Fork sensors on a column tell a lift where its travel ends. Design the flag that trips them. One goes on each side edge of the lift frame, same part left and right.

Sizes run outward from the frame's edge, backward from its back face, and up from its foot:
- Frame edge: 15 mm thick, M4 threads in its middle, 73 and 97 mm up.
- Light beams: 34 mm back, in slots 5 mm wide centred 0.75 mm out. The slots open forward and end 6.5 mm behind the beam. The ledges under the sensors start 5.5 mm behind it.
- Switching edges: upper at 71 mm, lower at 43 mm.
- At the top of the stroke a fixed ear, 13 to 26 mm back, has its underside 104 mm up. The lift can overrun by 3 mm.
- The column's side is 3 mm inboard of the frame's edge, the cover's inside 7.5 mm outboard.

Hands may knock the flag during service, and it must still run through the slots afterwards. 300 a year.

The flag has to reach 34 mm behind the frame and survive a knock, so the material matters more than the shape. It is laser-cut from 1.5 mm hard-rolled stainless 301. Pushing the tip inward by 1.75 mm, its play in the slot, stresses the root to 3 × 190,000 × 1.5 × 1.75 / (2 × 38²) = about 520 MPa. Full-hard 301 yields at about 965 MPa, so it springs back from a push of up to 1.75 × 965 / 520 = about 3.2 mm. Pushing it that far inward takes 965 × 28 × 1.5² / (6 × 38) = about 270 N at the tip, more than a hand gives in passing. Soft stainless sheet, at about 210 MPa, would stay bent after 0.7 mm.

A hard shove can go further. The column's side ends 26 mm behind the frame, and stops the blade only when the tip has moved 3 × 38 / 26 = over 4 mm; outward, nothing stops it with the cover off. After such a shove, lay a straightedge along the tang and blade, below the screws, before the lift runs, and change a flag that shows a bend.

The outline is an L. A tang 13 mm wide lies on the frame's edge and takes two M4 screws, which keep it from turning. The blade is 28 mm high, from the lower switching edge to the upper. It ends 4 mm past the beam, 1.5 mm short of the sensors' ledges and 2.5 mm short of the slot's end.

Only the low blade reaches back, so it passes 30 mm under the ear even at full overrun. The taller tang stays in front of it.

The part in CadQuery (millimetres):

```python
"""Flag."""

import cadquery as cq

CLEARANCE = {3: 3.4, 4: 4.5, 5: 5.5, 6: 6.6}
sheet = 1.5
fine_r = 1
frame_t = 15
flag_z, flag_h, flag_l, flag_inset = 338, 28, 52, 1
flag_top, flag_screw_zs = 398, (368, 392)


def make_flag():
    """Its tang lies on the frame's edge; its blade passes under the fixed ear and through the fork sensors.

    The origin is the blade's lower front corner, in mid-sheet: 43 mm above the frame's foot and 14 mm in front of its back face.
    flag_z, flag_top and flag_screw_zs count from 295 mm below that foot.
    """
    tang_w, tang_h = frame_t - 2 * flag_inset, flag_top - flag_z
    return (
        cq.Workplane("YZ")
        .polyline([(0, 0), (flag_l, 0), (flag_l, flag_h), (tang_w, flag_h), (tang_w, tang_h), (0, tang_h)])
        .close()
        .extrude(sheet / 2, both=True)
        .edges("|X")
        .fillet(fine_r)
        .pushPoints([(tang_w / 2, z - flag_z) for z in flag_screw_zs])
        .circle(CLEARANCE[4] / 2)
        .extrude(sheet, both=True, combine="cut")
    )


result = make_flag()
```
